The electronics tray of an underwater vehicle hangs from one end of its dry hull, and must carry itself while the hull tube is off. This part joins tray and end flange. Datum: hull axis, x across, y up, seen from the tray.

- Flange: four M3 pillars on a 93 mm circle, at 39°, 129°, 219° and 309° anticlockwise from x.
- Tube bore, which slides over it: 103 mm.
- Tray: underside of its floor at y = 6 mm; folded sides, inner faces 94 mm apart, reaching down to y = −11 mm. M3 screws from outside at y = −3.5 mm, 11.5 and 36 mm ahead of this part's front face.
- Up to ten steel trim weights, 81 g each, on two M5 bolts at x = ±22, y = −24 mm. Their top edge is at y = −12 mm.
- The leads of eight hull fittings pass through the upper half.
- Stray water must run past at the bottom.
- Tray moment: 2.3 N m.

100 a year.

A tray held at one end needs a grip with some length. Two arms, bent forward from the plate, reach 42 mm along the tray's sides and take two screws each, 24.5 mm apart. The 2.3 N m then puts about 2,300/2/24.5 = 47 N on each screw, which 3 mm sheet carries easily.

The arms' outer faces are 93.6 mm apart, so the tray slides over them with 0.2 mm a side and its sides spring in as the screws close. Holes for clinch nuts in the arms let the screws be driven from outside.

The plate is laser-cut from 5052 to a 101 mm round, 1 mm clear of the tube, and cut straight at the sides where the arms bend. An arched window, 62 mm wide, passes the leads. Its sill is at −10 mm, just above the trim weights, so they lie flat on solid sheet. A notch at the lowest point lets water past. The weights, 50 mm in radius, cover most of it, but leave 1.5 mm between themselves and the tube, where the water passes. The part stays dry otherwise and is left bare.

The part in build123d (millimetres):

```python
"""Tray hanger. Stands on the stern flange's four pillars and holds the tray's sides by two arms; z points forward from its front face."""

import math
from build123d import *

M3_CLEAR = 3.4
M5_CLEAR = 5.8
CLINCH_HOLE = 4.2  # self-clinching nuts and standoffs, M3
SHEET, BEND_R = 3, 3  # thickness and inside bend radius
BEND_OUT = SHEET + BEND_R
AXIS_Z = 68
BOLT_CLOCK = 6
INNER_PCD = 93
TRAY_T = 1.5
TRAY_W = 97
TRAY_SIDE_Z = 57  # above the vehicle's feet, like AXIS_Z; the tray's sides are folded down to here, so that it carries itself with the tube off
DISC_D = 101
HANGER_WINDOW = (62, -10, 82)
HANGER_ARM = (42, 15)
HANGER_PLAY = 0.2  # a side, between its folded arms and the tray's folded sides, which spring in under their screws
SIDE_SCREWS = (11.5, 36)
SIDE_SCREW_Z = TRAY_SIDE_Z + HANGER_ARM[1] / 2
WEIGHT_SCREW = (22, -24)
DOWN = (Align.CENTER, Align.CENTER, Align.MAX)


def polar(radius, angle):
    return radius * math.cos(math.radians(angle)), radius * math.sin(math.radians(angle))


def circle_of(pcd, count, first=0):
    return [polar(pcd / 2, first + 360 / count * k) for k in range(count)]


PILLARS = circle_of(INNER_PCD, 4, 45 - BOLT_CLOCK)


def folded(plane, points, thickness=SHEET):
    """The section of bent sheet along its middle line; the inside radius is one thickness."""
    with BuildSketch(plane) as section:
        with BuildLine():
            FilletPolyline(*points, radius=1.5 * thickness)
        trace(line_width=thickness)
    return section.sketch


def facing(at, way):
    """A place whose z axis points along way."""
    return Plane(at, z_dir=way).location


TRAY_INSIDE_X = TRAY_W / 2 - TRAY_T
ARM_FACE_X = TRAY_INSIDE_X - HANGER_PLAY  # the hanger's arms lie inside the tray's sides
WEIGHT_SCREWS = [(s * WEIGHT_SCREW[0], WEIGHT_SCREW[1]) for s in (-1, 1)]


def bulkhead_face():
    """The round, the weights' bolt holes, and a notch for stray water."""
    with BuildSketch() as face:
        Circle(DISC_D / 2)
        with Locations((0, -DISC_D / 2)):
            Circle(5, mode=Mode.SUBTRACT)
        with Locations(*WEIGHT_SCREWS):
            Circle(M5_CLEAR / 2, mode=Mode.SUBTRACT)
    return face.sketch


HANGER_FLAT_X, HANGER_ARM_Y = ARM_FACE_X - BEND_OUT, SIDE_SCREW_Z - AXIS_Z


def hanger_face():
    """The hanger's upright part, up to where its arms' bends begin; x across, y up, seen from the tray."""
    width, sill, arch = HANGER_WINDOW
    with BuildSketch() as window:
        Circle(arch / 2)
        with Locations((0, sill)):
            Rectangle(width, arch, align=(Align.CENTER, Align.MIN), mode=Mode.INTERSECT)
        fillet(window.vertices(), 4)
    with BuildSketch() as face:
        add(bulkhead_face())
        Rectangle(2 * HANGER_FLAT_X, DISC_D + 2, mode=Mode.INTERSECT)
        add(window.sketch, mode=Mode.SUBTRACT)
        with Locations(*PILLARS):
            Circle(M3_CLEAR / 2, mode=Mode.SUBTRACT)
    return face.sketch


(reach, high), mid = HANGER_ARM, ARM_FACE_X - SHEET / 2
with BuildPart() as hanger:
    extrude(hanger_face(), -SHEET)
    for s in (1, -1):
        extrude(folded(Plane.XZ.offset(-HANGER_ARM_Y), [(s * (HANGER_FLAT_X - 1), -SHEET / 2), (s * mid, -SHEET / 2), (s * mid, reach)]), high / 2, both=True)
    fillet(hanger.edges().filter_by(Axis.X).group_by(Axis.Z)[-1], 3)
    with Locations(*[facing((s * ARM_FACE_X, HANGER_ARM_Y, ahead), (s, 0, 0)) for s in (1, -1) for ahead in SIDE_SCREWS]):
        Cylinder(CLINCH_HOLE / 2, SHEET, align=DOWN, mode=Mode.SUBTRACT)

result = hanger.part
```
